One wheel in the servo must turn round a fixed pin seat that stands up through its middle. Heights are from the wheel's underside, radii from its axis.

- Seat: 6.7 across up to 3.3, then 3.6 across up to 3.7.
- Driver: hardened pinion, 11 teeth, module 0.3, 20°, shift +0.4, centres 9.0, teeth available from 0 to 1.8.
- Driven: the wheel carries a pinion on its axis, above the seat, by a ground stub of 4.53, pressed in; the torque is 0.15 N m at stall.
- Neighbours: a wheel passes 0.6 below; another passes at 6.0 above. From 1.9 up, a pinion 6.9 across turns 9.0 from the axis.

Its play reaches the output divided by 10.5. Greased, closed in; 20,000 a year.

A flat wheel cannot reach the pinion above the seat, so this one is a bell: teeth at the bottom, a sleeve round the seat, and a thick roof that grips the stub.

The sleeve is bored 7.2, about 0.25 clear of the seat, and is 9.4 outside. That leaves 0.85 to the neighbouring pinion. The roof starts at 3.8, just over the seat, and is 1.6 thick for the press fit in its 4.5 bore. The whole is 5.4 high, 0.6 below the upper wheel.

Centres of 9.0 and 11 driving teeth give 49 teeth here, with a shift of -0.4. The force is 0.15 / 0.00735 = 20 N on a face of 1.3. Against a hardened pinion I choose tempered 42CrMo4, which can be turned and hobbed without later hardening or grinding.

Backlash is 0.05, or 0.04° at the output.

CAD program (CadQuery, mm):

```python
"""Second wheel. A bell that hangs over the raised seat of the outer pin."""

import math
import cadquery as cq

SHIFT = 0.4
FACE_1 = 1.0
FACE_2 = 1.3
FACE_4 = 3.5
GEAR_1_Z = 22.3
PASSING = 0.6
GEAR_2_Z = GEAR_1_Z + FACE_1 + PASSING
OUTPUT_Z = GEAR_2_Z + FACE_2 + PASSING
BELL_TOP_Z = OUTPUT_Z + FACE_4
STUB_2 = 4.5
BELL_D, BELL_BORE, BELL_T = 9.4, 7.2, 1.6
BREAK = 0.1


def polar(r, angle):
    return r * math.cos(angle), r * math.sin(angle)


def teeth(module, count, shift, backlash=0.0, angle=20.0):
    """The outline of an involute gear, with a tooth on +x."""
    pitch_r = module * count / 2
    tip_r = pitch_r + module * (1 + shift)
    root_r = tip_r - 2.25 * module
    pressure = math.radians(angle)
    base_r = pitch_r * math.cos(pressure)
    thickness = module * (math.pi / 2 + 2 * shift * math.tan(pressure)) - backlash

    def half_angle(r):
        roll = math.acos(min(base_r / r, 1))
        return thickness / (2 * pitch_r) + math.tan(pressure) - pressure - math.tan(roll) + roll

    radii = [base_r + (tip_r - base_r) * (k / 5) ** 1.5 for k in range(6)]
    pitch, foot = 2 * math.pi / count, half_angle(base_r)
    outline = cq.Workplane("XY").moveTo(*polar(root_r, -foot))
    for k in range(count):
        rising, falling = [[polar(r, k * pitch + side * half_angle(r)) for r in radii] for side in (-1, 1)]
        falling.reverse()
        outline = (
            outline.lineTo(*rising[0])
            .spline(rising[1:], includeCurrent=True)
            .threePointArc(polar(tip_r, k * pitch), falling[0])
            .spline(falling[1:], includeCurrent=True)
            .lineTo(*polar(root_r, k * pitch + foot))
            .threePointArc(polar(root_r, (k + 0.5) * pitch), polar(root_r, (k + 1) * pitch - foot))
        )
    return outline.close()


height = BELL_TOP_Z - GEAR_2_Z
bell = cq.Workplane("XY").circle(BELL_D / 2).extrude(height).faces(">Z").edges().chamfer(2 * BREAK)
bell_bore = cq.Workplane("XY").circle(BELL_BORE / 2).extrude(height - BELL_T)

result = (
    teeth(0.3, 49, -SHIFT, 0.05)
    .extrude(FACE_2)
    .union(bell)
    .cut(bell_bore)
    .faces(">Z")
    .workplane(origin=(0, 0, height))
    .hole(STUB_2)
    .faces(">Z")
    .edges(cq.selectors.RadiusNthSelector(0))
    .chamfer(BREAK)
)
```
